Crews lift the roof hatches of a field drone with two fingers, often in gloves. Design the grip that they pull.

It stands in a dish in a soft foam hatch. Take the dish's floor as z = 0. There the foam is 8 mm thick, with a 6.3 mm hole right through it; only the battery hatch is solid further down, and its hole is blind, 8 mm deep. A turn button pivots 34 mm away and sweeps a radius of 18 mm; the dish's side walls are 21 mm from the hole's axis. Nothing may stand out below the foam.

The pull is up to 15 N, straight or slanting, and a thumb may press down as hard. The grip sits in the air stream, so keep it low. Sun, dust, 0 to 40 °C. Four hatches on each of 50 aircraft make 200 a year.

Foam tears under a small, hard load, so the knob has to spread its pull. I give it a 6 mm stem, 7.5 mm long, glued into the hole. At 15 N the glue sees 15 / (π × 6 × 7.5) = 0.11 MPa. The stem ends 0.5 mm short of the foam's lower face or, in the battery hatch, of the hole's bottom. A 13 mm flange lies on the dish's floor and takes a thumb's push or a slanting pull.

Above the flange a 6 mm neck leaves a groove for the fingertips, under a 13 mm head with a rounded top edge. The whole grip is 10 mm high. It stays 9.5 mm clear of the button's sweep.

At 200 a year an injection tool isn't worth its price. Sintered nylon needs none, and forms the undercut neck without a split mould. The stem's end is chamfered to find the hole.

The part in OpenSCAD (millimetres):

```openscad
// Hatch knob. z = 0 on the hatch; its stem is bonded in.

$fn = 96;

KNOB_D = 13;
KNOB_H = 10;
KNOB_STEM = 6;
KNOB_SEAT_T = 8;
KNOB_FILLET = 1;

stem = KNOB_STEM / 2;
head = KNOB_D / 2;

module knob() {
    rotate_extrude()
        polygon(concat(
            [
                [0, 0.5 - KNOB_SEAT_T],
                [stem - 0.5, 0.5 - KNOB_SEAT_T],
                [stem, 1 - KNOB_SEAT_T],
                [stem, 0],
                [head, 0],
                [head, 1.2],
                [stem, 2],
                [stem, KNOB_H - 4],
                [head, KNOB_H - 2.5]
            ],
            // rounded top rim
            [for (i = [0 : $fn / 4])
                let (a = i * 360 / $fn)
                [head - KNOB_FILLET + KNOB_FILLET * cos(a),
                 KNOB_H - KNOB_FILLET + KNOB_FILLET * sin(a)]],
            [[0, KNOB_H]]
        ));
}

knob();
```
